A pump's terminal box stands off its hot lower end on a hollow stem. This part joins the stem to the pump. Heights are from the pump's base.

- It is fixed to a thin steel band round the pump, 174 mm outside, from height 56 to 79.
- The stem points radially outward at height 47, below the band. Its end is an 11.9 mm spigot with a 14 mm shoulder.
- Behind it, a removable sheet cup, 171 mm outside, has a slot 16 mm wide from height 39 upward. Live terminals lie inside, so this part must cover the slot, yet let the cup drop off downward.
- A 100 N knock on the box pushes the stem inward with about 230 N.
- Painted surroundings, hot and dry: the band is welded to the wall of the pump's boiler, which runs at up to 300 °C.
- 300 a year.

The stem sits 9 mm below the band's edge, so its push bends this part there: 230 × 9 = 2,070 N·mm. On a width of 30 mm, 2.5 mm sheet sees about 66 MPa. Sheet of 1 mm would see over 400 MPa, and DC01 would yield.

So it is a piece of 2.5 mm DC01, 38 mm high and 30 mm wide, laser-cut and pressed to the band's 87 mm radius, as it is too short for bending rolls. It spans heights 35 to 73. That gives 17 mm of overlap for welding to the band, and covers the slot by 4 mm below and 7 mm on each side. The cup still slides down behind it with 1.4 mm of play.

The 12 mm hole for the stem's spigot is drilled after pressing, so that it stays round and points at the pump's axis. Heat-resisting paint goes on after welding.

CAD program (build123d, mm):

```python
"""Stem bracket. Hangs from the band, carries the box stem and covers the cup's slot.

The z axis is the pump's; z = 0 is the bracket's lower edge, at height 35.
"""

from build123d import *

BAND_R = 87
DUCT_Z = 47
DUCT_D = 12
BRACKET_ARC, BRACKET_Z, BRACKET_H, BRACKET_T = 20, 35, 38, 2.5
BRACKET_R = BAND_R + BRACKET_T


def radial(angle, r, z):
    """A place at r from the axis, with its own z pointing outward and its y up."""
    return Rot(0, 0, angle) * Pos(0, -r, z) * Rot(90, 0, 0)


def half_section(*corners):
    with BuildSketch(Plane.XZ) as section:
        Polygon(*corners, align=None)
    return section.sketch


BRACKET_HOLES = [(DUCT_D, radial(90 + BRACKET_ARC / 2, BRACKET_R, DUCT_Z - BRACKET_Z))]
HOLE_DEPTH = 10


def drills(holes):
    with BuildPart() as part:
        for d, place in holes:
            with Locations(place):
                Cylinder(d / 2, 2 * HOLE_DEPTH)
    return part.part


with BuildPart() as part:
    revolve(half_section((BAND_R, 0), (BRACKET_R, 0), (BRACKET_R, BRACKET_H), (BAND_R, BRACKET_H)), revolution_arc=BRACKET_ARC)
    add(drills(BRACKET_HOLES), mode=Mode.SUBTRACT)

result = part.part
```
